- Directs the oil that strokes and reverses a grinder's table. It hangs in the bed from a flat seat.
- X right from the reversing shaft's axis, Y back from the bed's inner front wall, Z down from the seat, mm.
- Room: X -28 to 182, Y 0 to 128, Z 0 to 149.
- Tapped holes M8 in the seat: X 48 and 142 at Y 14, X 100 and 142 at Y 103.
- Rotor 24 x 86; its 12 mm shaft leaves forwards at Z 40. Detent pin 8, from the front: X 0, Z 12.
- Throttle spool 20, from the right: Y 58, Z 74, inner end X 16.
- Reversing spool 16 x 138, moving 5 each way: middle X 60, Y 86, Z 74.
- Hoses G1/4, below: pressure X 126, Y 58; drain X 162, Y 75; return X 168, Y 40.
- Cylinder pipes G1/8, behind: X 44 and 76, Z 74. Handwheel's oil line M8x1, left: Y 28, Z 61.
- 20 bar, 8.2 l/min; 200 a year.

Three valves share one block, so their links are drillings instead of pipes, and only six lines leave it. It is milled from grey iron, 205 x 110 x 139 mm, which leaves 2 to 15 mm of room on its free sides.

The valve bores are honed, because only a close fit seals one port from the next. The rotor goes in from behind and the reversing spool from the left; screw plugs of M26 and M20 close them.

Both spools lie at the same height with 10 mm of iron between their bores. One straight drilling from each cylinder port therefore crosses the reversing spool and goes on to the throttle. The outflow drillings join the two in the same way from the front.

There are 22 oil drillings of 5 to 8 mm. Sixteen serve only as links: one starts in the end of the throttle's bore, and the mouths of the other fifteen are closed by M10x1 plugs.

Four M8 screws pass up through the whole block into the bed, with their heads sunk in the underside.

The model, in build123d:

```python
"""Valve block, in the machine's coordinates: the brief's origin lies at (220, -28, 825), and z looks up."""

from collections import namedtuple
from build123d import *

RIGHT, LEFT, BACK, FRONT, UP, DOWN = (1, 0, 0), (-1, 0, 0), (0, 1, 0), (0, -1, 0), (0, 0, 1), (0, 0, -1)
SIDES = (-1, 1)
HERE = Location()
CUT = Mode.SUBTRACT
Screws = namedtuple("Screws", "kind d length grip way seats")
CAP = "ISO4762"
CLEARANCE = {4: 4.5, 5: 5.5, 6: 6.6, 8: 9, 10: 11, 12: 13.5}
CAP_HEAD = {4: 7, 5: 8.5, 6: 10, 8: 13, 10: 16, 12: 18}
G_EIGHTH = (9.73, 0.907)
G_QUARTER = (13.16, 1.337)
Fitting = namedtuple("Fitting", "thread stud flats length pipe wall")
FITTING_4 = Fitting((8, 1), 6, 10, 18, 4, 0.5)
PLUGS = {8: (1, 8, 4), 10: (1, 8, 5), G_QUARTER[0]: (G_QUARTER[1], 10, 7), 20: (1.5, 10, 10), 26: (1.5, 12, 12)}  # DIN 906, thread: pitch, length, socket


def facing(point, way, across=None):
    """The place at a point whose z looks along way."""
    return Plane(point, x_dir=across or (BACK if abs(way[0]) > 0.9 else RIGHT), z_dir=way).location


BED_HALF = 422
TRIP_X = 220
TRIP_Y = -33
TRIP_Z = 785
TRIP = facing((TRIP_X, TRIP_Y, TRIP_Z), FRONT)
TRIP_THICK = 8
DETENT = Pos(0, 28, -TRIP_THICK / 2)
DETENT_HOLE = 44
VALVE_X, VALVE_Y, VALVE_Z = (194, 399), (-25, 85), (686, 825)
VALVE_SCREWS = Screws(CAP, 8, 140, 126, DOWN, [(x, y, VALVE_Z[1] - 126) for x, y in ((268, -14), (362, -14), (320, 75), (362, 75))])
THROTTLE_Y = 30
THROTTLE_Z = 751
THROTTLE_END = 236
THROTTLE = facing((BED_HALF, THROTTLE_Y, THROTTLE_Z), RIGHT)
ROTOR_D = 24
ROTOR_ENDS = (-106, -20)
PILOT_D = 5
SPOOL_X, SPOOL_Y, SPOOL_D, SPOOL_HALF, SPOOL_PITCH, SPOOL_THROW = 280, 58, 16, 69, 16, 5
SPOOL = facing((SPOOL_X, SPOOL_Y, THROTTLE_Z), RIGHT)
THROW_OUT = (SPOOL_X, 0, 764)
WORK_XS, METER_XS = ([SPOOL_X + s * k * SPOOL_PITCH for s in SIDES] for k in (1, 2))
VALVE_PORTS = (START_X, _), (DRAIN_X, DRAIN_Y), (RETURN_X, RETURN_Y) = (346, THROTTLE_Y), (382, 47), (388, 12)  # G1/4: pressure, drain, return
PILOT_X, PILOT_Z, DRAIN_Z = 2 * SPOOL_X - TRIP_X, 806, 715
PLUGGED, TAP_ROOM = (10, 1), 3.5  # pitches of hole behind a plug, for the tap's lead
DRILLINGS = [  # diameter, the face drilled from, the inner end, the thread in the mouth
    (8, DOWN, (START_X, THROTTLE_Y, TRIP_Z), G_QUARTER),  # pressure, up through the throttle's start hole
    (8, RIGHT, (SPOOL_X, THROTTLE_Y, TRIP_Z), PLUGGED),
    (8, BACK, (*THROW_OUT[:2], TRIP_Z), PLUGGED),
    (PILOT_D, UP, THROW_OUT, PLUGGED),
    (PILOT_D, LEFT, THROW_OUT, FITTING_4.thread),  # to the table handwheel's throw-out
    (8, DOWN, (SPOOL_X, SPOOL_Y, TRIP_Z), PLUGGED),  # to the reversing spool's middle land
    (PILOT_D, LEFT, (SPOOL_X, SPOOL_Y, TRIP_Z), PLUGGED),  # to the pilot rotor
    (PILOT_D, UP, (TRIP_X, SPOOL_Y, THROTTLE_Z), PLUGGED),  # both pilot ports in line; the lower leads to the spool's left end
    (PILOT_D, LEFT, (PILOT_X, SPOOL_Y, PILOT_Z), PLUGGED),
    (PILOT_D, UP, (PILOT_X, SPOOL_Y, THROTTLE_Z), PLUGGED),  # the upper to its right end
    *[(6, BACK, (x, THROTTLE_Y, THROTTLE_Z), G_EIGHTH) for x in WORK_XS],  # cylinder ports, on to the throttle's bypass slot
    *[(8, FRONT, (x, SPOOL_Y, THROTTLE_Z), PLUGGED) for x in METER_XS],  # outflow, through the metering slits
    (8, LEFT, (RETURN_X, RETURN_Y, THROTTLE_Z), PLUGGED),
    (8, DOWN, (RETURN_X, RETURN_Y, THROTTLE_Z), G_QUARTER),  # return
    (PILOT_D, DOWN, (TRIP_X, THROTTLE_Y, TRIP_Z), PLUGGED),  # spent pilot oil, and leakage from the throttle's inner end
    (PILOT_D, BACK, (TRIP_X, THROTTLE_Y, DRAIN_Z), PLUGGED),
    (PILOT_D, LEFT, (DRAIN_X, DRAIN_Y, DRAIN_Z), PLUGGED),
    (8, BACK, (DRAIN_X, THROTTLE_Y, THROTTLE_Z), PLUGGED),  # takes the idling pump's oil, and relieves the throttle's O-ring
    (8, DOWN, (DRAIN_X, DRAIN_Y, THROTTLE_Z), G_QUARTER)]  # drain
MOUTHS = [facing(tuple(limits[w > 0] if w else at for at, w, limits in zip(end, way, (VALVE_X, VALVE_Y, VALVE_Z))), way) for _, way, end, _ in DRILLINGS]


def ends(size):
    return (-size, size) if isinstance(size, (int, float)) else sorted(size)


def block(xs, ys, zs, mode=Mode.ADD, r=0, along=Axis.Z):
    """A block between limits (one number: that far each way), its edges along one axis rounded."""
    limits = [ends(size) for size in (xs, ys, zs)]
    with BuildPart() as feature:
        with Locations(tuple(sum(pair) / 2 for pair in limits)):
            Box(*(high - low for low, high in limits))
        if r:
            fillet(feature.edges().filter_by(along), r)
    add(feature.part, mode=mode)


def spun(corners, mode=Mode.ADD, at=HERE, r=0):
    """A section of (diameter, z) turned about z."""
    with BuildPart() as feature:
        with BuildSketch(Plane.XZ) as section:
            Polygon(*[(d / 2, z) for d, z in corners], align=None)
            if r:
                fillet([v for v in section.vertices() if v.X > 0], r)
        revolve(axis=Axis.Z)
    add(at * feature.part, mode=mode)


def steps(start, *lengths, mode=Mode.ADD, at=HERE, lead=0):
    """A stepped shaft or bore along z from start: (diameter, up to z), ...; lead chamfers both ends."""
    corners = []
    for d, end in lengths:
        corners += [(d, start), (d, end)]
        start = end
    (d0, z0), (d1, z1) = corners[0], corners[-1]
    if lead:
        corners = [(d0 - 2 * lead, z0), (d0, z0 + lead), *corners[1:-1], (d1, z1 - lead), (d1 - 2 * lead, z1)]
    spun([(0, z0), *corners, (0, z1)], mode, at)


def bore(start, *lengths, at=HERE):
    steps(start, *lengths, mode=CUT, at=at)


def drilled(d, deep, at):
    """A hole that ends in the drill's point."""
    spun([(0, 0), (d, 0), (d, -deep), (0, -deep - 0.3 * d)], CUT, at)


def places(screws, *frames):
    return [frame * facing(seat, screws.way) for frame in frames or [HERE] for seat in screws.seats]


def clearance(screws, *frames, sink=0):
    """Clearance holes under the heads, and counterbores over them."""
    with Locations(*places(screws, *frames)):
        bore(-screws.grip, (CLEARANCE[screws.d], 0), *([(CAP_HEAD[screws.d] + 1.5, sink)] if sink else []))


with BuildPart() as body:
    block(VALVE_X, VALVE_Y, VALVE_Z)
    bore(TRIP_Y - VALVE_Y[1], (26, ROTOR_ENDS[0] + TAP_ROOM * PLUGS[26][0]), (ROTOR_D, ROTOR_ENDS[1]), (12.5, 0), at=TRIP)
    bore(THROTTLE_END - BED_HALF, (20, 0), at=THROTTLE)
    drilled(8, BED_HALF - TRIP_X + 3, THROTTLE)
    bore(VALVE_X[0] - SPOOL_X, (20, TAP_ROOM * PLUGS[20][0] - SPOOL_HALF - SPOOL_THROW), (SPOOL_D, SPOOL_HALF + SPOOL_THROW), at=SPOOL)
    bore(-DETENT_HOLE, (8, 0), at=TRIP * DETENT)
    for (d, _, end, thread), mouth in zip(DRILLINGS, MOUTHS):
        drilled(d, (mouth.position - end).length + d / 2 + 0.5, mouth)
        bore(-15 if thread == G_QUARTER else -PLUGS[10][1] - TAP_ROOM, (thread[0], 0), at=mouth)
    clearance(VALVE_SCREWS, sink=30)

result = body.part
```
